The lower end of a glue syringe must be held on axis so that the needle returns to the same spot after each barrel change, which the operator does by hand from above. The barrel's collar is 10 mm across and 7.5 mm long, then flares at 45° to 13 mm. A holder plate stands 15 mm behind the needle's axis, with two M3 screws through it, 16 mm apart and 4.5 mm above the collar's lower end. An M3 x 8 thumb screw from the front fixes the collar. The full syringe weighs under 0.1 kg, so the largest load is a hand's push of about 20 N. Glue gets on the part, and it is wiped clean. The yearly need is 300.

The collar needs a close bore and an easy way in. The seat is an eye milled from 6061, 27 x 27 mm and 9 mm high, left bare.

The bore is 10.2 mm, which gives the collar 0.2 mm of play until the thumb screw takes it up. Its mouth opens to 13 mm in a 90° cone. The cone catches the collar when a barrel comes down tilted, and then carries the flare against a downward push.

The thumb screw's thread runs through 6.9 mm of metal at the front. The back is flat against the holder plate, with two M3 threads 8 mm deep beside the bore. The front corners are rounded to 9.5 mm, so that little glue catches there and the part wipes clean.

The part in CadQuery (millimetres):

```python
"""Needle seat."""

import cadquery as cq

M3 = 1.5
DEEP = {3: 8, 4: 12, 5: 12}  # blind tapped holes
NEEDLE_Y = 328
HOLDER_Y = 343
EYE_FLAT = 8
SEAT_W = 27
SEAT_H = 9
SEAT_FLAT = 12
SEAT_SCREWS = 16
COLLAR = 10
SEAT_BORE = COLLAR + 0.2
SEAT_CONE = 13

width = SEAT_W
flat = SEAT_FLAT
height = SEAT_H
bore = SEAT_BORE
mouth = SEAT_CONE
screws = SEAT_SCREWS
thumb = M3
back = HOLDER_Y - NEEDLE_Y

eye = (
    cq.Workplane("XY", origin=(0, -flat, 0))
    .box(width, flat + back, height, centered=(True, False, False))
    .edges("|Z and <Y")
    .fillet((width - EYE_FLAT) / 2)
)
eye = eye.faces(">Z").workplane(origin=(0, 0, height)).cskHole(bore, mouth, 90)
eye = eye.faces("<Y").workplane(origin=(0, -flat, height / 2)).hole(2 * thumb, flat)
eye = (
    eye.faces(">Y")
    .workplane(origin=(0, back, height / 2))
    .pushPoints([(-screws / 2, 0), (screws / 2, 0)])
    .hole(2 * M3, DEEP[3])
)

result = eye
```
